Between a slurry tank's top and the steel deck bolted over it, splashes must be kept in; there is no pressure. Take x and y in mm from the pump's axis.

The tank's mouth is 280 wide, straight-sided from y −141 to 0 and half round behind, radius 140. Its rim is 6 wide round the back; in front it widens into a flange that reaches x ±178 and y −151. The deck's front edge is at y −144, and it has a Ø256 hole through which a Ø250 pump is lowered. Four M8 bolts join them at (±163, −115) and (±163, −15), and leave a gap of 1.6 between the faces. The water carries abrasive. 200 a year are needed.

I cut this from 2 mm EPDM sheet, which stands up to water and needs only a simple knife. In the 1.6 gap it is squeezed by 0.4, a fifth of its thickness.

The outline follows the faces it seals: 356 wide in front, ending with the deck at y −144, and round with radius 146 behind, flush with the rim. One piece has no joints to leak. Four Ø9 holes take the bolts and locate it.

The opening is a plain Ø260 circle, 2 mm back from the deck's hole all round, so the pump can't catch its edge on the way down. In the front corners the sheet spans the tank's open mouth, with the deck only above it, so it is glued to the deck's underside and can't sag.

Two places are thin. Only 3 mm of rubber bears on the flange along the front edge, and the rear rim has no bolts, so the squeeze there depends on the deck's stiffness. For splashes that should do; a water test will show.

The model, in OpenSCAD:

```openscad
// Deck gasket. About the pump's axis.

$fn = 360;

DEPTH = 860;
WALL = 6;  // the tank's wall, and so its rim
WELL_R = 140;
PUMP_Y = 1005;
WELL_FLANGE = 32;
PACKING_T = 2;
WELL_BOLTS = [for (x = [-163, 163], y = [890, 990]) [x, y]];
PUMP_HOLE = 256;
DECK_W = 525;
CLEAR = 9;  // M8
CORNER_R = 5;

reach = PUMP_Y - DEPTH - 1;
flange_w = 2 * (WELL_R + WALL + WELL_FLANGE);

module outline() {
    difference() {
        union() {
            circle(r = WELL_R + WALL);
            translate([-flange_w / 2, -reach])
                square([flange_w, reach]);
        }
        translate([-DECK_W / 2, -2 * reach])
            square([DECK_W, reach]);
    }
}

module rounded_outline() {
    // outer corners, then the inner ones where the ring meets the flange
    offset(r = CORNER_R) offset(delta = -CORNER_R)
        offset(r = -CORNER_R) offset(delta = CORNER_R)
            outline();
}

linear_extrude(height = PACKING_T)
    difference() {
        rounded_outline();
        circle(r = PUMP_HOLE / 2 + 2);
        for (p = WELL_BOLTS)
            translate([p[0], p[1] - PUMP_Y])
                circle(d = CLEAR);
    }
```
